We need a folding propeller blade for a survey quadcopter: the hand that turns clockwise seen from above. Two blades make a rotor. It gives 19 N at 6,500 rpm and spends most of its life near 4,700.

Datum is the hinge, parallel to the rotor's axis and 18 mm from it. The blade turns on a 4 mm shoulder screw between a bar and a strap, both 12 mm wide with round ends. They are 5.5 mm apart, and a 0.5 mm washer lies on either side of the blade.

For transport both blades fold to the same side and lie parallel, their hinges 36 mm apart. In flight the tip must stay within 191 mm of the rotor's axis, or it comes too near the next rotor.

Blades get broken in the field, and any two must balance. 240 a year, plus spares.

Blades that are replaced singly must all weigh the same, and a mould gives that. The material is nylon with 30% glass, PA6-GF30.

The tip is 171.5 mm from the hinge, so 189.5 mm from the rotor's axis. The widest chord is 31.5 mm, which leaves about 5 mm between folded blades. Pitch falls from 16° near the root to 7° at the tip, since the outer part moves faster. Thickness falls from 4 to 0.9 mm, and both edges keep a 0.6 mm land that the nylon can fill. The tip droops by 1.5 mm.

The eye is 11.5 mm across and 4.5 thick, with a 4.2 mm bore. At 6,500 rpm the blade pulls with 9 g x 92 mm x (681 rad/s)² = 380 N. Just outside the eye about 22 mm² carry this, at 17 MPa. Thrust adds bending at the same place, so a spin test must prove this neck.

The part in CadQuery (millimetres):

```python
"""CW blade."""

import math
import cadquery as cq

ROOT_D, ROOT_T, PIVOT_D = 11.5, 4.5, 4
BLADE_EDGE = 0.6  # land at both edges
BLADE = [  # from the pivot: station, leading edge, chord, thickness, pitch angle
    (3, 3.8, 7.6, 4, 0), (10, 4.5, 9, 3.8, 8), (22, 7, 16, 3.2, 14), (38, 11, 26, 2.8, 16), (58, 13, 31.5, 2.5, 15),
    (85, 12.5, 31.5, 2.2, 13), (115, 10.5, 27, 1.9, 11), (142, 7.5, 21, 1.6, 9), (160, 4, 15, 1.3, 7.5), (171.5, -1, 6.5, 0.9, 7)]
BLADE_DROOP = 1.5  # at the tip


def aerofoil(station, lead, chord, thick, angle):
    """The section's upper and lower side, from the leading edge back."""
    c, s = chord * math.cos(math.radians(angle)), chord * math.sin(math.radians(angle))
    sides = []
    for side in (1, -1):
        points = []
        for t, full in ((0, 0), (0.08, 0.6), (0.3, 1), (0.65, 0.68), (1, 0)):
            camber = 0.1 * (chord - 7) * t * (1 - t) - BLADE_DROOP * (station / BLADE[-1][0]) ** 2
            points.append(cq.Vector(station, lead - t * c, (0.35 - t) * s + camber + side * (BLADE_EDGE + full * (thick - BLADE_EDGE)) / 2))
        sides.append(points)
    return sides


def make_ccw_blade():
    sections = []
    for row in BLADE:
        upper, lower = aerofoil(*row)
        sides = [cq.Edge.makeSpline(side, parameters=[0, 0.13, 0.35, 0.68, 1]) for side in (upper, lower)]
        sections.append(cq.Wire.assembleEdges(
            [sides[0], cq.Edge.makeLine(upper[-1], lower[-1]), sides[1], cq.Edge.makeLine(lower[0], upper[0])]))
    root = cq.Workplane("XY").circle(ROOT_D / 2).circle((PIVOT_D + 0.2) / 2).extrude(ROOT_T / 2, both=True)
    return root.union(cq.Workplane(obj=cq.Solid.makeLoft(sections)))


result = make_ccw_blade().mirror("XZ")
```
